This piece joins a gearmotor to a drive wheel and keeps the wheel's load off the gearbox. Measure everything from the motor's mounting face.

- Motor shaft: 6 mm, 20 mm long, with a flat 2.5 mm from its axis from 8 mm on. The motor's pilot ends at 5 mm.
- Housing: a 16 mm bore up to 24 mm. A 5 mm key hole in its side lies at 14 mm.
- Two 626 bearings (6 × 19 × 6), side by side from 24 to 36 mm. Their inner rings are 10.2 mm across.
- Wheel hub: from 36 to 43 mm, with a slot of 6.06 × 4.55 mm. The tyre's middle lies at 33 mm.

Torque peaks at 1.0 N m, and a hard set-down puts 206 N on the tyre. The wheel must come off from outside with one spanner. Indoors, on floors that get mopped. Sixty a year.

Mopped floors and a bearing seat that can't be painted lead to stainless 303, which turns well. Head, journal and thread come from one set-up, so they run true to each other.

The 14 mm head clears the 16 mm housing by 1 mm all round. Its 6 mm bore is 15 mm deep and takes the motor's shaft. An M4 set screw, 8 mm from the end, meets the shaft's flat right under the key hole.

A 9 mm shoulder stops the first bearing by its inner ring alone. The journal is 6.006 mm, a light press fit. Two flats, 4.5 mm apart, drive the wheel's slot. Beyond them an M4 thread takes a lock nut, after a relief groove of 3 mm diameter that carries only the nut's pull.

The tyre's load acts 3 mm inside the hub's inner face. 206 N × 3 mm on the flatted section gives about 38 MPa.

CAD program (CadQuery, mm):

```python
"""Axle. Its z runs outward from the head's open end, which lies 6 mm from the motor's mounting face: add 6 to compare with the brief."""

import math
import cadquery as cq

SIDES = (1, -1)
POINT = math.tan(math.radians(31))  # a drill's point, per mm of radius
MOTOR_SHAFT = 6
AXLE_HEAD_D = 14
AXLE_HEAD_L = 17
AXLE_BORE_L = 15
AXLE_SCREW_Z = 8
AXLE_FLATS, AXLE_FLATS_Z, AXLE_SEAT_END, AXLE_L = 4.5, 29.5, 36.7, 44
AXLE_OUTSIDE = [(6.5, 0), (7, 0.5), (7, 16.5), (6.5, AXLE_HEAD_L), (4.5, AXLE_HEAD_L), (4.5, 18), (3.003, 18), (3.003, AXLE_SEAT_END - 0.4), (2.6, AXLE_SEAT_END),
                (1.5, AXLE_SEAT_END), (1.5, AXLE_SEAT_END + 1.3), (2, AXLE_SEAT_END + 1.3), (2, AXLE_L - 0.5), (1.5, AXLE_L)]
AXLE_INSIDE = [(MOTOR_SHAFT / 2, 0), (MOTOR_SHAFT / 2, AXLE_BORE_L), (0, AXLE_BORE_L + POINT * MOTOR_SHAFT / 2), (0, AXLE_L)]

screw_hole = cq.Workplane("XZ", origin=(0, 0, AXLE_SCREW_Z)).circle(2).extrude(-AXLE_HEAD_D)

flats = (
    cq.Workplane("XY", origin=(0, 0, AXLE_FLATS_Z))
    .pushPoints([(0, s * (AXLE_FLATS / 2 + 1)) for s in SIDES])
    .rect(10, 2)
    .extrude(AXLE_L)
)

axle = (
    cq.Workplane("XZ")
    .polyline(AXLE_OUTSIDE + AXLE_INSIDE[::-1])
    .close()
    .revolve(360, (0, 0, 0), (0, 1, 0))
    .cut(screw_hole)
    .cut(flats)
)

result = axle
```
